- Carries a panning camera head on a fixed axle and holds the servo that turns it.
- Heights are from the upper face of the head's floor plate; sideways sizes are from the pan axis.
- Floor plate: a 29.4 mm hole, and four M3 threads at ±14 mm across, −16 and +36 mm along.
- Axle: two 6800 bearings, 19 mm outside, in a stack from −38 to −19 mm. Above them sit a washer and a nut 13 mm across flats, tightened from above.
- Coupler: 13 mm across, from −13 to +4 mm, with a set screw at −9 mm.
- Servo, shaft down: its lugs rest at +13 mm. The case below them is 40 × 20 × 7.5 mm, centred 10 mm along; the lug holes are on 48 × 10 mm.
- Tilting moment: 6 N m.
- Two a year; dry and dusty.

The bearings and not the servo should carry the head, so one block holds both in line. It is milled from 6061-T6 and left bare.

A 29 mm barrel hangs through the floor plate, and a 36 × 62 × 13 mm block above it rests on the plate. The bearing bore is 18.99 mm, for a light press. Over the 14 mm between bearing centres, 6 N m gives about 430 N on each.

A lip 1.5 mm thick and 17 mm in bore stops the upper outer ring. Above it the barrel opens to 23 mm so that a 13 mm socket reaches the nut. The servo's case drops into a 21 × 41 mm pocket with 0.5 mm to spare all round, and its lugs screw to the top. A 5 mm hole in the side lets a key reach the coupler's set screw.

The model, in build123d:

```python
"""Pan housing. The upper face of the floor plate is at z = 657; x is across and y along, from the pan axis."""

from build123d import *

SMALL_D = 19
SMALL_SEAT = SMALL_D - 0.01
MAST_TOP = 613
HEAD_D, HEAD_FLANGE_T = 29, 5
PAN_SPAN = 19
PAN_SCREW_Z = 648
PAN_LIP = 17
PAN_LIP_T = 1.5
PAN_BLOCK = (36, 62, 13)
PAN_ROOM = 23
PAN_SCREWS = [(x, y) for x in (-14, 14) for y in (-16, 36)]
TILT_Z = 741
YOKE_DROP = 84
SERVO_L = 40
SERVO_W = 20
SERVO_OFFSET = 10
SERVO_SCREWS = [(SERVO_OFFSET + x, y) for x in (-24, 24) for y in (-5, 5)]
PITCH = {2: 0.4, 2.5: 0.45, 3: 0.5, 4: 0.7, 5: 0.8, 6: 1, 8: 1.25}
CORE = {2: 1.6, 2.5: 2.05, 3: 2.5, 4: 3.3, 5: 4.2, 6: 5, 8: 6.8}
CLEAR = {2: 2.4, 2.5: 2.9, 3: 3.4, 4: 4.5, 5: 5.5}
LEAD_IN = 0.4
CENTRE = [(0, 0)]


def top(z):
    return Plane.XY.offset(z)


def under(z):
    """Looks down; its points are (x, -y)."""
    return Plane((0, 0, z), (1, 0, 0), (0, 0, -1))


def left(x):
    """Looks along -x; its points are (y, -z)."""
    return Plane((x, 0, 0), (0, 1, 0), (-1, 0, 0))


def turned(*outline, plane=Plane.XY, mode=Mode.ADD):
    """Revolves an outline of (radius, height) about the plane's normal."""
    with BuildSketch(Plane(plane.origin, plane.x_dir, -plane.y_dir)) as half:
        Polygon(*outline, align=None)
    revolve(half.sketch, Axis(plane.origin, plane.z_dir), mode=mode)


def boss(d, height, plane, spots=CENTRE, mode=Mode.ADD):
    with BuildSketch(plane) as circles:
        with Locations(*spots):
            Circle(d / 2)
    extrude(circles.sketch, height, dir=plane.z_dir, mode=mode)


def holes(d, depth, plane, spots=CENTRE):
    boss(d, -depth, plane, spots, Mode.SUBTRACT)


def tapped(m, depth, plane, spots=CENTRE):
    """Blind threads, drilled two pitches deeper."""
    holes(m, depth, plane, spots)
    holes(CORE[m], depth + 2 * PITCH[m], plane, spots)


def socket_hole(d, depth, plane, spot=(0, 0)):
    """A bore with a lead-in."""
    turned((0, 0), (d / 2 + LEAD_IN, 0), (d / 2, -LEAD_IN), (d / 2, -depth), (0, -depth), plane=plane.shift_origin(plane.from_local_coords(spot)), mode=Mode.SUBTRACT)


def block(length, width, height, plane, spots=CENTRE, corner=0, mode=Mode.ADD):
    with BuildSketch(plane) as plan:
        with Locations(*spots):
            RectangleRounded(length, width, corner) if corner else Rectangle(length, width)
    extrude(plan.sketch, height, dir=plane.z_dir, mode=mode)


def pocket(length, width, depth, plane, spots=CENTRE, corner=0):
    block(length, width, -depth, plane, spots, corner, Mode.SUBTRACT)


PAN_Z, PAN_SEAT_Z = MAST_TOP + HEAD_FLANGE_T + 1, TILT_Z - YOKE_DROP
PAN_TOP = PAN_SEAT_Z + PAN_BLOCK[2]

# its two bearings carry the head, and the servo on its top only turns it
middle = [(0, SERVO_OFFSET)]
with BuildPart() as housing:
    boss(HEAD_D, PAN_SEAT_Z - PAN_Z, top(PAN_Z))
    block(*PAN_BLOCK, top(PAN_SEAT_Z), middle, corner=4)
    pocket(SERVO_W + 1, SERVO_L + 1, PAN_BLOCK[2] - 3, top(PAN_TOP), middle, corner=2.5)
    holes(PAN_ROOM, PAN_TOP - PAN_Z - PAN_SPAN - PAN_LIP_T, top(PAN_TOP))  # a 13 mm socket reaches the nut
    holes(PAN_LIP, PAN_TOP - PAN_Z, top(PAN_TOP))
    socket_hole(SMALL_SEAT, PAN_SPAN, under(PAN_Z))
    holes(CLEAR[3], PAN_BLOCK[2], top(PAN_TOP), PAN_SCREWS)
    tapped(3, 7, top(PAN_TOP), [(y, x) for x, y in SERVO_SCREWS])
    holes(5, HEAD_D / 2, left(-HEAD_D / 2), [(0, -PAN_SCREW_Z)])  # for the coupler's set screw and its key

result = housing.part
```
